Seal the top of a thin sheet shell against the plate that it hangs from, outdoors on a robot, 150 a year. All sizes are from the pan axis.

The plate above is flat, 148 mm in x by 144 in y, with 8 mm corners. The shell's roof is 1.5 mm aluminium sheet, 182 x 164 mm over its walls, in two halves, with a 0.4 mm gap between them at x 0. A strip with sponge tape closes this gap from below, as far in as the opening. It has a 92 x 122 mm opening with 6 mm corners, through which posts reach the plate. Four M4 screws at (±62, ±60) pull the roof up, and there should be 1.2 mm between roof and plate when they are tight. Water can stand on the roof's edge.

Solid EPDM sheet, 1.5 mm thick and squeezed to 1.2 mm, which is 20%, wouldn't seal here. The screws would reach that squeeze only close round themselves. Solid rubber asks about 0.9 MPa for it, or 25 N on each millimetre along the 28 mm between the plate's edge and the roof's opening at the front and back. Over the 120 mm between two screws that would stress the 45 mm strip of roof beneath to some 2700 MPa, and aluminium sheet yields near 190 MPa. So the roof would bow away, and the joint could leak midway.

So the seal is soft closed-cell EPDM sponge, 2 mm thick, which at 1.2 mm presses with about a twentieth of that, or 0.045 MPa. Over the full 28 mm this would still be 1.3 N/mm. As a beam held level at the screws, the strip of roof would bow by nearly 0.8 mm, which is all that the sponge is squeezed. So the sponge is only 11 mm wide there. It presses with 0.5 N/mm and bows the roof by 0.3 mm, and midway it is 1.5 mm thick, still squeezed by 25%. Soft sponge alone would let the thin roof be drawn up unevenly round each screw, so each screw also has a spacer washer, 9 mm across and 1.2 mm thick, held in an 8.5 mm hole.

The outline is the plate's own, 148 x 144 mm with 8 mm corners, so no gap is left outside the rubber to hold water. The opening takes in the roof's, 92 x 122 mm, and leaves the posts free; between the screws at the front and back it reaches out to x ±63, over a width of 96 mm. What remains is a closed frame, 11 mm wide between the screws and wider round them, in one piece across the gap between the two halves. It bridges this gap but doesn't fill it: water could run in under the 11 mm of rubber at each side, along a slot 0.4 mm wide and 1.5 mm deep. So silicone goes on the roof's edge of one half, from the opening out to the side wall, before the halves are brought together, and again whenever they have been parted. The spacers let the screws through without dragging the rubber. A flat shape like this is simply cut from sheet.

CAD program (build123d, mm):

```python
"""Riser gasket."""

import math
from functools import cache
from build123d import *


def grid(xs, ys):
    return [(x, y) for x in xs for y in ys]


def both(v, about=0):
    return (about - v, about + v)


RISER_SIZE = (148, 144)
SHELL_SCREWS = grid(both(62), both(60))
SHELL_OPENING = (46, 61)
GASKET_RELIEF = (63, 48)  # half sizes; it leaves 11 of sponge between the screws at front and back, so that the roof hardly bows
GASKET_SHEET = 2  # soft closed-cell EPDM sponge, squeezed to the spacers' 1.2
SPACER_HOLE = 8.5  # grips a spacer washer, 9 across, round each screw


def facing(axis, at):
    """The plane square to an axis ("+x", "-y", ...) at that coordinate, with its normal along it. Its own x and y run along +y and +z, +x and +z, or +x and +y, as far as its hand allows."""
    normal = Vector(*[(1 if axis[0] == "+" else -1) * (axis[1] == a) for a in "xyz"])
    across = {"+x": (0, 1, 0), "-x": (0, -1, 0), "+y": (-1, 0, 0), "-y": (1, 0, 0), "+z": (1, 0, 0), "-z": (1, 0, 0)}[axis]
    return Plane(origin=Vector(*[at * (axis[1] == a) for a in "xyz"]), x_dir=across, z_dir=normal)


def spots(plane, points=((0, 0),)):
    return [plane.location * Pos(x, y) for x, y in points]


def bore(plane, points, d, depth):
    """Flat-ended holes that go in from the plane."""
    with Locations(*spots(plane, points)):
        Cylinder(d / 2, depth, align=(Align.CENTER, Align.CENTER, Align.MAX), mode=Mode.SUBTRACT)


def turn_at(a, b, c):
    """Degrees by which the way a-b-c turns left at b."""
    return math.degrees(math.atan2((b[0] - a[0]) * (c[1] - b[1]) - (b[1] - a[1]) * (c[0] - b[0]), (b[0] - a[0]) * (c[0] - b[0]) + (b[1] - a[1]) * (c[1] - b[1])))


def figure(points, plane=Plane.XY):
    """A closed sketch through (x, y) or (x, y, corner radius)."""
    if sum(turn_at(points[k - 2], points[k - 1], p) for k, p in enumerate(points)) < 0:
        points = points[::-1]
    with BuildSketch(plane) as sketch:
        Polygon(*[p[:2] for p in points], align=None)
        for x, y, r in (p for p in points if len(p) > 2 and p[2]):
            fillet(sketch.vertices().sort_by_distance((x, y, 0))[0], r)
    return sketch.sketch


def plate(xs, ys, r, plane=Plane.XY):
    return figure([(xs[0], ys[0], r), (xs[1], ys[0], r), (xs[1], ys[1], r), (xs[0], ys[1], r)], plane)


def shell_opening(z, grow=0):
    return plate(*[both(half + grow) for half in SHELL_OPENING], 6 + grow, facing("+z", z))


@cache
def make_riser_gasket():
    with BuildPart() as gasket:
        extrude(plate(both(RISER_SIZE[0] / 2), both(RISER_SIZE[1] / 2), 8), amount=GASKET_SHEET)
        extrude(shell_opening(0), amount=GASKET_SHEET, mode=Mode.SUBTRACT)
        extrude(plate(both(GASKET_RELIEF[0]), both(GASKET_RELIEF[1]), 6), amount=GASKET_SHEET, mode=Mode.SUBTRACT)
        bore(facing("+z", GASKET_SHEET), SHELL_SCREWS, SPACER_HOLE, GASKET_SHEET)
    return gasket.part


result = make_riser_gasket()
```
